Two corners of a quadcopter need a piece under the arm's root, 40,000 a year, that backs the hull's 2 mm floor where the landing arm presses down with 320 N, 60 mm from the craft's centre along a line at 38° to the x axis. It also holds two M3 sleeve nuts, barrel 4 x 20 mm and head 9 mm, upright at (54.7, 56.7) and (68.2, 39.4), which locate the stacked parts; their screws bear 16.5 mm above the hull's underside, and the barrels must end below that height. Further out, at (89.3, 94.5) and (113.3, 63.7), 2.9 mm screws pass up beside the arm, 30 mm wide and 13.5 mm deep, into an upper plate lying on it; a 2.5 mm drain at (41, 56) must stay open.

Sleeve length sets the height of the nut seats. In a 3 mm plate the 20 mm barrel would stand 0.5 mm above the screws' bearing face, and the screws would tighten on steel and leave the plastic loose. A raised seat of 0.9 mm under each head lowers the barrel to 0.4 mm below that face, so the stack is always clamped. The holes are 3.95 mm for a press fit, and the nuts stay put during stacking.

The heel reaches back under the hull to about 2 mm short of the middle of the arm's inner end, where the 320 N arrives. Its edge stops at x = 43, 0.75 mm short of the drain.

Two hollow posts rise beside the arm and guide the long screws. They are 13.3 mm high against the arm's 13.5 mm, so tightening springs both plates onto the arm before the posts meet.

The plate is injection moulded in PA6-GF30, posts and seats included.

The model, in OpenSCAD:

```openscad
// Lower plate. For the front right and rear left arms; origin in its upper face.

$fn = 96;
eps = 0.01;

ARM_ANGLE = 38;  // from the cross axis
DRAFT = 1;
PIN_DRAFT = 0.6;
PLAY = 0.2;
CLEAR = 3.4;
ARM_DEPTH = 13.5;
ROOT_SCREW = 78;
ROOT_SPREAD = 22;
SLEEVE = 4;
SLEEVE_HEAD = [9, 1.2];
PLATE = 3;
PLATE_WIDTH = 31;
PLATE_END = 145.5;
POST_STATION = 128.5;
POST_SPREAD = 39;
POST = 6.4;
POST_DRAW = 0.2;  // the posts are this much lower than the arm, so that the plates spring on it
SLEEVE_SEAT = 0.9;  // under the lower plate; the sleeve ends short of the screw's head, so that the screw always clamps the root
LOWER_HEEL = [[57, 74], [43, 74], [43, 46], [58, 25], [76, 25]];  // inner corners
CORNER = 2.2;
POST_FILLET = 2.5;
CHAMFER = 0.3;

function slope(angle) = tan(angle);

// A point of the rear left quarter, along and across the arm from its root screws.
function from_root(p) = [
    p.x * cos(ARM_ANGLE) + p.y * sin(ARM_ANGLE) - ROOT_SCREW,
    p.y * cos(ARM_ANGLE) - p.x * sin(ARM_ANGLE)
];

// A boss or cored pocket: d across at height root, narrowing toward tip.
// It starts eps behind root.
module peg(d, root, tip, draft = DRAFT) {
    length = abs(tip - root);
    translate([0, 0, root])
        mirror([0, 0, tip < root ? 1 : 0])
            translate([0, 0, -eps])
                cylinder(h = length + eps,
                         r1 = d / 2 + eps * slope(draft),
                         r2 = d / 2 - length * slope(draft));
}

// A straight hole.
module bore(d, start, end) {
    translate([0, 0, start])
        cylinder(h = end - start, d = d);
}

// A deep moulded hole, d across at half its depth.
module cored(d, mouth, floor) {
    peg(d + abs(floor - mouth) * slope(PIN_DRAFT), mouth, floor - eps, PIN_DRAFT);
}

PLATE_ROOT_HOLES = [for (side = [1, -1]) [0, side * ROOT_SPREAD / 2]];
PLATE_POSTS = [for (side = [1, -1]) [POST_STATION - ROOT_SCREW, side * POST_SPREAD / 2]];

// Arcs are [centre, radius, direction of the outward normal at the start, turn];
// the radius is negative in inner corners.
function corner_arc(a, b, c, r) =
    let (u = (b - a) / norm(b - a),
         v = (c - b) / norm(c - b),
         turn = atan2(cross(u, v), u * v),
         s = sign(turn))
    [b + s * r * [-u.y - v.y, u.x + v.x] / (1 + u * v), s * r, atan2(-u.x, u.y), turn];

// The outline round one post, with fillets into the long edge.
function post_arcs(side) =
    let (x = POST_STATION - ROOT_SCREW,
         r = POST / 2 + 0.3,
         dx = side * (r + POST_FILLET),
         y = side * (PLATE_WIDTH / 2 + POST_FILLET),
         a = side > 0 ? 0 : 180)
    [
        [[x + dx, y], -POST_FILLET, a + 90, -90],
        [[x, side * POST_SPREAD / 2], r, a, 180],
        [[x - dx, y], -POST_FILLET, a + 180, -90]
    ];

// Origin between the root screws, x along the arm.
function plate_arcs(heel, kinks) =
    let (half = PLATE_WIDTH / 2,
         end = PLATE_END - ROOT_SCREW,
         corners = [
             [end, -half],
             [end, half],
             [kinks[0] - ROOT_SCREW, half],
             for (p = heel) from_root(p),
             [kinks[1] - ROOT_SCREW, -half]
         ],
         n = len(corners),
         rounded = [for (i = [0 : n - 1])
             corner_arc(corners[(i + n - 1) % n], corners[i], corners[(i + 1) % n], CORNER)])
    concat(
        [rounded[0], rounded[1]],
        post_arcs(1),
        [for (i = [2 : n - 1]) rounded[i]],
        post_arcs(-1)
    );

function plate_outline(arcs, z, inset = 0) = [
    for (arc = arcs)
        let (steps = ceil(abs(arc[3]) * $fn / 360))
        for (i = [0 : steps])
            let (a = arc[2] + arc[3] * i / steps,
                 r = arc[1] - inset)
            [arc[0].x + r * cos(a), arc[0].y + r * sin(a), z]
];

// The flat plate, chamfered round its lower face.
module flat_plate() {
    arcs = plate_arcs(LOWER_HEEL, [92, 84.5]);
    bottom = plate_outline(arcs, -PLATE, CHAMFER);
    n = len(bottom);
    polyhedron(
        points = concat(
            bottom,
            plate_outline(arcs, -PLATE + CHAMFER),
            plate_outline(arcs, 0)
        ),
        faces = concat(
            [[for (i = [0 : n - 1]) i]],
            [[for (i = [n - 1 : -1 : 0]) 2 * n + i]],
            [for (k = [0, n], i = [0 : n - 1])
                [k + i, k + n + i, k + n + (i + 1) % n]],
            [for (k = [0, n], i = [0 : n - 1])
                [k + i, k + n + (i + 1) % n, k + (i + 1) % n]]
        )
    );
}

difference() {
    union() {
        flat_plate();
        for (p = PLATE_POSTS)
            translate(p)
                peg(POST + 0.4, 0, ARM_DEPTH - POST_DRAW, draft = 0.8);
        // Seats for the sleeve nuts, whose knurled necks are pressed in
        for (p = PLATE_ROOT_HOLES)
            translate(p)
                peg(SLEEVE_HEAD[0] + PLAY, -PLATE, -PLATE - SLEEVE_SEAT);
    }
    for (p = PLATE_POSTS)
        translate(p)
            cored(CLEAR - 0.1, ARM_DEPTH, -PLATE);
    for (p = PLATE_ROOT_HOLES)
        translate(p)
            bore(SLEEVE - 0.05, -2 * PLATE, eps);
}
```
